Face of a 24-hour watch about the size of a thumbnail, read at arm's length. The datum is the movement's dial seat, on the centre of the hands.

- An hour pipe 1.2 mm in diameter turns through the middle. The hour hand's own pipe ends 0.5 mm above the seat.
- The case surrounds the dial with a 13.7 mm bore, and must not touch it.
- A bezel with a 12.9 mm opening overhangs the rim, its underside 0.5 mm above the seat.
- The hour hand reaches 4.2 mm from the centre and the minute hand 5.9 mm. Both are white.
- Two brass feet with 1.2 mm heads are silver soldered underneath, at (-4.8, 3.4) and (4.8, -2.8), at about 660 °C.
- Every hour must be marked, and the four quarters must stand out.
- 3,000 a year.

The feet are soldered on, so the dial is brass sheet, and it is lacquered only after the heat. It is 0.4 mm thick, which leaves 0.1 mm under both the bezel and the hour hand's pipe. A diameter of 13.5 mm leaves 0.1 mm to the case all round and still reaches 0.3 mm under the bezel. The 1.6 mm hole clears the turning pipe by 0.2 mm.

Twenty strokes mark the hours, and the four quarters show as gaps. The strokes run from 4.85 to 6 mm from the centre: outside the hour hand's tip, under the minute hand's, and inside the bezel. They are engraved as V-shaped grooves, 0.3 mm wide and 0.25 mm deep, and painted white on dark lacquer. That leaves 0.15 mm of brass below them, enough to keep the back whole where a foot is soldered.

The part in CadQuery (millimetres):

```python
"""Dial."""

import cadquery as cq

DIAL_D, DIAL_T, DIAL_HOLE = 13.5, 0.4, 1.6
STROKE_IN, STROKE_OUT, STROKE_W, STROKE_DEEP = 4.85, 6, 0.3, 0.25
STROKE_ANGLES = [15 * hour for hour in range(24) if hour % 6]

stroke = (  # V-shaped, with round ends
    cq.Workplane("XY", origin=((STROKE_IN + STROKE_OUT) / 2, 0, DIAL_T))
    .slot2D(STROKE_OUT - STROKE_IN, STROKE_W)
    .extrude(-STROKE_DEEP, taper=30)
)
dial = cq.Workplane("XY").circle(DIAL_D / 2).circle(DIAL_HOLE / 2).extrude(DIAL_T)
for angle in STROKE_ANGLES:
    dial = dial.cut(stroke.rotate((0, 0, 0), (0, 0, 1), angle))

result = dial
```
